A servo rotor's core is built from 76 of these sheets, 38 mm long in all, and carries two rows of ten magnets whose rows must stand 3 degrees apart to smooth the torque. The shaft offers a knurl of 23.08 mm; each magnet has an inner radius of 19.45 mm and spans 33 degrees; a ring lies against each end of the core, with ten 3 mm holes at 16.3 mm radius. It runs at 3000 rpm near 105 °C with 7.17 N m peak torque, and the yearly need is 1,520,000 sheets.

One sheet for both rows saves a second die. Five 3 mm holes at 15 mm radius take clocking rods, and the magnet seats lie 1.5 degrees off them. Turn one half of the core over, line up the holes, and the rows stand 3 degrees apart.

Ten nubs, 0.8 mm wide and 0.5 mm high, space the magnets in the 1 mm left between them. The 38.8 mm outside leaves 0.05 mm for adhesive. The 23 mm bore is 0.08 mm tight on the knurl, which bites to carry the torque.

The sheet is 0.5 mm M400-50A from a progressive die. Half-sheared pegs lock each pack. They lie at 16.3 mm radius, so the last sheet's pegs drop into the end ring's holes and the ring seats flat.

CAD program (CadQuery, mm):

```python
"""Rotor lamination. Its magnets' seats lie half the skew off its holes: with the holes in line, a pack that is turned over has the whole skew."""

import math
import cadquery as cq

LAMINATION_T = 0.5
INTERLOCK_D, INTERLOCK_H, INTERLOCK_GRIP = 1, 0.25, 0.02
POLES, ROW_SKEW = 10, 3
CORE_D, CORE_BORE, CORE_HOLE, CORE_HOLE_R = 38.8, 23, 3, 15
NUB_W, NUB_H = 0.8, 0.5
BALANCE_HOLE_R = 16.3


def spot(radius, angle):
    return radius * math.cos(math.radians(angle)), radius * math.sin(math.radians(angle))


def spots(radius, count, angle=0):
    return [spot(radius, angle + k * 360 / count) for k in range(count)]


def lamination(sheet, interlocks):
    """A sheet with half-sheared pegs under it, which the die presses into the pits of the sheet before."""
    pegs = (
        cq.Workplane("XY")
        .pushPoints(interlocks)
        .circle((INTERLOCK_D + INTERLOCK_GRIP) / 2)
        .extrude(-INTERLOCK_H)
    )
    pits = (
        cq.Workplane("XY", origin=(0, 0, LAMINATION_T))
        .pushPoints(interlocks)
        .circle(INTERLOCK_D / 2)
        .extrude(-INTERLOCK_H)
    )
    return sheet.union(pegs).cut(pits)


CORE_INTERLOCKS = spots(BALANCE_HOLE_R, POLES // 2, 360 / POLES)  # the outermost pegs lie in the balance rings' holes

core = (
    cq.Workplane("XY")
    .circle(CORE_D / 2)
    .circle(CORE_BORE / 2)
    .extrude(LAMINATION_T)
    .polarArray(CORE_D / 2, 180 / POLES + ROW_SKEW / 2, 360, POLES)  # these space the magnets
    .rect(2 * NUB_H, NUB_W)
    .extrude(LAMINATION_T)
    .pushPoints(spots(CORE_HOLE_R, POLES // 2))
    .circle(CORE_HOLE / 2)
    .cutThruAll()
)

result = lamination(core, CORE_INTERLOCKS)
```
